Please design the floor of our battery cabinet's machine bay. Positions are millimetres right of the middle, then back from the frame's front.

The frame's rails leave 840 x 1,320 clear, from 40 back. Below them a ledge reaches 20 further in all round, and a cross tube lies at 450. A wall crosses the floor at 890. Behind it stand a 38 kg condensing unit and a 70 kg oil sump; ahead of it, 90 kg of electrics.

- Cable glands: M63 at (175, 112), M20 at (340, 85)
- M8 threads, condensing unit: (0, 925), (390, 925), (0, 1325), (390, 1325)
- M8 thread, earth lug: (75, 70)
- M6 threads, mounting plate: (115, 171), (380, 171)
- Air inlet: under a 410 x 346 filter mat centred on (-150, 240)
- Condensate drains: (-62, 940), (-62, 1320), (380, 350)

Units stand flat on top and are screwed from above. Outdoors, -20 to +40 °C; 500 a year.

One flat sheet of S235, 838 x 1,318 x 4 mm, drops between the rails with 1 mm all round and lies 19 mm on the ledge, where it is welded.

The widest field without support is behind the wall, about 450 x 800 mm. Sump and condensing unit spread 1.06 kN over it, or 0.003 MPa, which gives 0.56 x 0.003 x (450 / 4)² = 21 MPa.

Four millimetres hold only about three turns of M8. The threads therefore sit in collars plunged downward, 7.4 mm long for M8 and 6.4 mm for M6. The top stays flat, and nuts under the cabinet aren't needed. The outermost collars clear the ledge by 4 mm.

The air inlet is a field of 84 slots, 90 x 10 mm, with 0.074 m² open. At 390 x 330 mm it ends inside the mat's edge on every side. Glands get holes 0.3 mm over their thread, and the drains are 6.6 mm. So many repeated holes suit a turret punch, which also forms the collars.

The part in CadQuery (millimetres):

```python
"""Floor."""

import cadquery as cq

FRAME_W = 920
FRAME_D = 1400
CLEAR = {3: 3.4, 4: 4.5, 5: 5.5, 6: 6.6, 8: 9, 10: 11, 12: 13.5, 16: 18, 20: 22}  # clearance holes, ISO 273 medium except for M16
COLLAR_H = {4: 1.5, 5: 2, 6: 2.4, 8: 3.4}  # of the plunged collars that give a thread in sheet the length of a nut
TUBE = 40
BAY = FRAME_W / 2 - TUBE  # half the clear width
FLOOR_T = 4
GRILLE_AT, GRILLE_SLOTS = (-150, 240), (4, 21)  # the converter's air inlet in the floor
GRILLE_SLOT = (90, 10)
GRILLE_PITCH = (100, 16)
MOUNT_FOOT_X = (115, 380)
MOUNT_FOOT_Y = 171
FLOOR_EARTH = (75, 70)
GLANDS = {"Grid": (175, 112, 63, 68, 75, 50, 40, 10), "Data": (340, 85, 20, 25, 26, 27, 6.5, 5)}  # x, y, thread, flats, nut's flats, height, cable, nut
CHILLER_X, CHILLER_Y = 195, 1125
DRAINS = [(-62, 940), (-62, 1320), (380, 350)]  # holes in the floor let condensate out
CHILLER_HOLES = (390, 400)


def span(size, middle=0):
    return middle - size / 2, middle + size / 2


def corners(pitches, x=0, y=0):
    return [(u, v) for u in span(pitches[0], x) for v in span(pitches[1], y)]


def boss(d, length, spots, z=0):
    return cq.Workplane("XY", origin=(0, 0, z)).pushPoints(spots).circle(d / 2).extrude(length)


def collars(sheet, thread, t, spots):
    """Tapped collars, plunged down from spots on the sheet's top face."""
    length = t + COLLAR_H[thread]
    return (
        sheet
        .union(boss(thread + t, -length, spots, t))
        .cut(boss(thread, -length, spots, t))
    )


FLOOR_COLLARS = {6: [(x, MOUNT_FOOT_Y) for x in MOUNT_FOOT_X], 8: corners(CHILLER_HOLES, CHILLER_X, CHILLER_Y) + [FLOOR_EARTH]}

grille = (
    cq.Workplane("XY", origin=(*GRILLE_AT, 0))
    .rarray(*GRILLE_PITCH, *GRILLE_SLOTS)
    .slot2D(*GRILLE_SLOT)
    .extrude(FLOOR_T)
)
floor = (
    cq.Workplane("XY", origin=(0, FRAME_D / 2, 0))
    .rect(2 * BAY - 2, FRAME_D - 2 * TUBE - 2)
    .extrude(FLOOR_T)
    .cut(grille)
)
for x, y, thread, *_ in GLANDS.values():
    floor = floor.cut(boss(thread + 0.3, FLOOR_T, [(x, y)]))  # gland holes M63 and M20
floor = floor.cut(boss(CLEAR[6], FLOOR_T, DRAINS))
for thread, spots in FLOOR_COLLARS.items():
    floor = collars(floor, thread, FLOOR_T, spots)

result = floor
```
